Two side dishes share this removable container, which stands in one half of a lunch box. They must not touch, and each needs at least 0.2 litre. Dimensions are from the centre of the standing face. The surrounding wall lies at x 45.3, y ±56.5 mm at the bottom and x 46.7, y ±58 mm at a height of 55 mm; its corners have radii of 12.5 and 14 mm. A neighbouring container's rim starts at x -46.5. Part of the lid hangs over the rim, 57.5 mm above the standing face. Leave 0.5 to 1.5 mm of play between the rim and each neighbour, since it is lifted out by hand. Contents weigh about 4 N and range from -20 to 100 °C. It is washed by machine. We need 200,000 a year.

A single partition, moulded in one piece with the tub, gives two spaces of about 82 x 52 mm and 0.23 litre each. It runs along x and rises to the full 55 mm, level with the rim.

The part is injection moulded in PP with a straight pull. The grade must be an impact copolymer, because homopolymer turns brittle near 0 °C and the contents may be at -20 °C. The partition has only 0.5° of draft a side, on polished faces, because more would thicken its root: it grows from 0.7 mm at the top to 1.6 mm at the floor. Walls and floor are 1.2 mm, so that they cool more nearly with that root. It is still about 1.4 times the floor and may sink a little. Small 0.4 mm fillets at its foot keep the junction lean.

The outer walls lean 3°. The lip reaches 92 x 114 mm, which leaves 0.5 to 1.0 mm all round. A 1 mm deep well under the floor hides the gate's stub.

CAD program (CadQuery, mm):

```python
"""Divided tub."""

from math import radians, tan
import cadquery as cq

SMALL_ROUND = 0.4
DIMPLE_FLAT = 4
TUB_L, TUB_W, TUB_H, TUB_CORNER = 82, 104, 55, 8
TUB_DRAFT = 3
TUB_FILLET = 3
TUB_WALL, TUB_LIP = 1, 2.1
WELL_D, WELL_H = 8, 1  # well round the gate, twice as deep as the highest vestige
PARTITION_T, PARTITION_DRAFT = 0.7, 0.5  # at its top; its faces are polished
DIVIDED_WALL = 1.2  # near the partition's average thickness


def dimple(z):
    """A gate's well, sunk from z up."""
    return cq.Workplane(
        obj=cq.Solid.makeCone(WELL_D / 2, DIMPLE_FLAT / 2, WELL_H, cq.Vector(0, 0, z))
    )


wall = DIVIDED_WALL


def mouth(grow):
    """The tub's plan at its top, grown outward."""
    grow += TUB_H * tan(radians(TUB_DRAFT))
    return (
        cq.Sketch()
        .rect(TUB_L + 2 * grow, TUB_W + 2 * grow)
        .vertices()
        .fillet(TUB_CORNER + grow)
    )


top = cq.Workplane("XY", origin=(0, 0, TUB_H))

root = PARTITION_T + 2 * TUB_H * tan(radians(PARTITION_DRAFT))
partition = (
    cq.Workplane("YZ")
    .polyline([
        (-root / 2, 0),
        (root / 2, 0),
        (PARTITION_T / 2, TUB_H),
        (-PARTITION_T / 2, TUB_H),
    ])
    .close()
    .extrude(TUB_L, both=True)
)

room = (
    top.placeSketch(mouth(-wall))
    .extrude(wall - TUB_H, taper=TUB_DRAFT)
    .faces("<Z")
    .edges()
    .fillet(TUB_FILLET - wall)
    .cut(partition)
)
room = (
    room.edges()
    .filter(lambda e: abs(e.Center().y) < root and e.Center().z < TUB_H - 0.01)
    .fillet(SMALL_ROUND)
)

rim = top.placeSketch(mouth(TUB_LIP)).extrude(-TUB_WALL, taper=TUB_DRAFT)

shell = (
    top.placeSketch(mouth(0))
    .extrude(-TUB_H, taper=TUB_DRAFT)
    .faces("<Z")
    .edges()
    .fillet(TUB_FILLET)
    .union(rim)
)
shell = (
    shell.edges()
    .filter(lambda e: abs(e.Center().z - (TUB_H - TUB_WALL)) < 0.01)
    .fillet(SMALL_ROUND)
    .cut(room)
    .cut(dimple(0))  # the gate lies clear of the standing face
    .union(dimple(wall))
)

result = shell
```
